- Keeps stones over 20 mm out of a dredging pump. Each robot takes two pieces side by side: 120 a year.
- Datum: the middle of the screened area, on its mounting plane.
- Upright supports, 12 mm wide, stand at 0, ±103 and ±206 across. Those at 0 and ±206 have M6 threads 27 mm above and below the middle.
- Inside height of the head at this plane: 79 mm above and 80 below the middle.
- An auger turns ahead of it; its edge comes to 20 mm from the mounting plane.
- A stone wedged by the stalled auger may press with 8 kN.
- Sharp grit flows through all day. A worn piece should be replaceable alone.

Both pieces are one part, turned by 180 degrees. At the middle support, each has a round tab with a screw hole and a notch for the other's tab, so two screws hold both inner edges on a bar only 12 mm wide.

The openings are stretched hexagons, 20 mm across, in five staggered rows, with bars of about 4 mm between them. The plate is 152 mm high and leaves gaps of less than 4 mm above and below.

At 8 mm thick it stays 12 mm clear of the auger. Between supports, 8 kN gives 8,000 × 103 / 4 = 206 N m. The weakest upright section cuts all five rows and has 39 mm of steel left, so the stress is 206,000 / (39 × 8² / 6) = 495 MPa. Structural steel would yield. Wear steel of 450 HB bears it with a wide margin, and resists the grit. It is laser-cut and needs no further machining.

CAD program (FreeCAD, mm):

```python
"""Screen. One half; on the centre stay its tab lies in the other's notch."""

import FreeCAD as App
import Part
from FreeCAD import Vector

WELD_GAP = 0.2
CLEAR = {3: 3.2, 5: 5.5, 6: 6.6, 8: 9, 10: 11, 12: 13.5}
SCREEN = (218, 152)
SCREEN_T = 8
SCREEN_CELL, SCREEN_BAR, SCREEN_COLUMNS, SCREEN_ROWS, SCREEN_FIRST = (24, 27), 4, 8, 5, 18  # it bears the stalled auger's 8 kN on a stone
SCREEN_POST_Y = 206
SCREEN_SCREWS = (-27, 27)
SCREEN_TAB_R = 8


def holes(points, d):
    return [Part.makeCylinder(d / 2, SCREEN_T, Vector(x, y, 0)) for x, y in points]


across, up = SCREEN_CELL
w, h = (across - SCREEN_BAR) / 2, up / 2
cells = [(SCREEN_FIRST + (i + j % 2 / 2) * across, (j - (SCREEN_ROWS - 1) / 2) * up) for j in range(SCREEN_ROWS) for i in range(SCREEN_COLUMNS - j % 2)]
notch, tab = [(0, z) for z in SCREEN_SCREWS]

screen = Part.makeBox(SCREEN[0] - WELD_GAP, SCREEN[1], SCREEN_T, Vector(WELD_GAP, -SCREEN[1] / 2, 0))
corners = [e for e in screen.Edges if abs(e.CenterOfMass.z - SCREEN_T / 2) < 1e-6]
screen = screen.makeFillet(4, corners)
screen = screen.fuse(Part.makeCylinder(SCREEN_TAB_R, SCREEN_T, Vector(*tab, 0))).removeSplitter()

outline = [(0, -h - 4), (w, -h + 8), (w, h - 8), (0, h + 4), (-w, h - 8), (-w, -h + 8), (0, -h - 4)]
cell = Part.Face(Part.makePolygon([Vector(x, y, 0) for x, y in outline])).extrude(Vector(0, 0, SCREEN_T))

cuts = holes([notch], 2 * SCREEN_TAB_R + 1)
cuts += [cell.translated(Vector(x, y, 0)) for x, y in cells]
cuts += holes([tab, *[(SCREEN_POST_Y, z) for z in SCREEN_SCREWS]], CLEAR[6])
screen = screen.cut(cuts).removeSplitter()

result = screen
Part.show(result)
```
